The mast is the post that carries the boom of a fork-mounted glazing robot. Heights are from the base's underside and x runs rearward from its front face. It stands on the floor at z 8, centred near x 998, between two plates 50 mm apart that hold it up to z 400. The boom's pivot is a boss of 48 mm diameter, lying crosswise at x 990, z 970. A 4 mm cap, welded on, closes the post's top against rain.

At the pivot the boom pulls up with as much as 30 kN and pushes forward with 5.5 kN; a pane held sideways adds 0.8 kNm of side bending. The boom's cheeks pass either side, 60 mm apart, and its tube ends 68 mm ahead of the pivot and swings from 20 degrees below level to 51 above. A pendant cradle takes two M5 screws in the near side at (993.6, 837.8) and (977.8, 822.5), and an angle sensor's bracket two in the far side at x 990, z 818 and 842. We build 80 a year, for outdoor use.

The forward push bends the post where the side plates end: 5.5 kN x 570 mm = 3.1 kNm. A rectangular tube of 80 x 50 x 5 in S355, with its long side fore and aft, has a section modulus of 23 cm³ that way. That gives 136 MPa, and the pull adds 26 MPa. Side bending of 0.8 kNm on the weaker axis gives about 46 MPa.

The 50 mm width fits between the floor plates and leaves 5 mm a side inside the cheeks. Stock tube needs only a saw cut and drilling, where a welded box would need four long seams.

The boss passes through both 80 mm walls. The hole leaves about 670 mm² of section, 45 MPa under the full pull. The tube ends at z 1003, 9 mm above the hole. Its top front corner is then 46 mm from the pivot, clear of the boom's tube at 68 mm. The four M5 holes are tapped straight into the 5 mm walls.

CAD program (CadQuery, mm):

```python
"""Mast. Here x = 0 is the post's middle, which is x 998 in the brief; heights are the brief's, and the near side is at -y."""

import math
import cadquery as cq

FLOOR_T = 8
MAST_X = 998
MAST_D = 80
MAST_W = 50
MAST_WALL = 5
MAST_R = 8
MAST_TOP = 1003
PIVOT = (990, 970)
BOSS_D = 48
BRACKET_SCREWS = (818, 842)
PENDANT_AT, PENDANT_Y, PENDANT_SLOPE = (1024, 838), -130, 46
CRADLE_R = 3
CRADLE_NECK = 36
CRADLE_SCREWS = (22, 44)


def sin(degrees):
    return math.sin(math.radians(degrees))


def cos(degrees):
    return math.cos(math.radians(degrees))


def hollow(w, h, wall, r):
    """The section of a rectangular tube."""
    return (
        cq.Sketch()
        .rect(w, h)
        .vertices()
        .fillet(r)
        .reset()
        .face(cq.Sketch().rect(w - 2 * wall, h - 2 * wall).vertices().fillet(r - wall), mode="s")
    )


PENDANT = cq.Plane(
    origin=(PENDANT_AT[0], PENDANT_Y, PENDANT_AT[1]),
    xDir=(-cos(PENDANT_SLOPE), 0, sin(PENDANT_SLOPE)),
    normal=(sin(PENDANT_SLOPE), 0, cos(PENDANT_SLOPE)),
)
CRADLE_Y = PENDANT_Y + MAST_W / 2  # the mast's side, from the pendant's middle
CRADLE_HOLES = [PENDANT.toWorldCoords((CRADLE_NECK / 2 + CRADLE_R, CRADLE_Y, -drop)) for drop in CRADLE_SCREWS]

near_side = cq.Workplane("XZ", origin=(0, -MAST_W / 2, 0))
far_side = cq.Workplane("XZ", origin=(0, MAST_W / 2, 0))

mast = (
    cq.Workplane("XY", origin=(0, 0, FLOOR_T))
    .placeSketch(hollow(MAST_D, MAST_W, MAST_WALL, MAST_R))
    .extrude(MAST_TOP - FLOOR_T)
    .copyWorkplane(near_side)
    .pushPoints([(PIVOT[0] - MAST_X, PIVOT[1])])
    .circle(BOSS_D / 2)
    .cutBlind(-MAST_W)
    .copyWorkplane(near_side)
    .pushPoints([(p.x - MAST_X, p.z) for p in CRADLE_HOLES])
    .circle(5 / 2)
    .cutBlind(-MAST_WALL)
    .copyWorkplane(far_side)
    .pushPoints([(PIVOT[0] - MAST_X, z) for z in BRACKET_SCREWS])
    .circle(5 / 2)
    .cutBlind(MAST_WALL)
)

result = mast
```
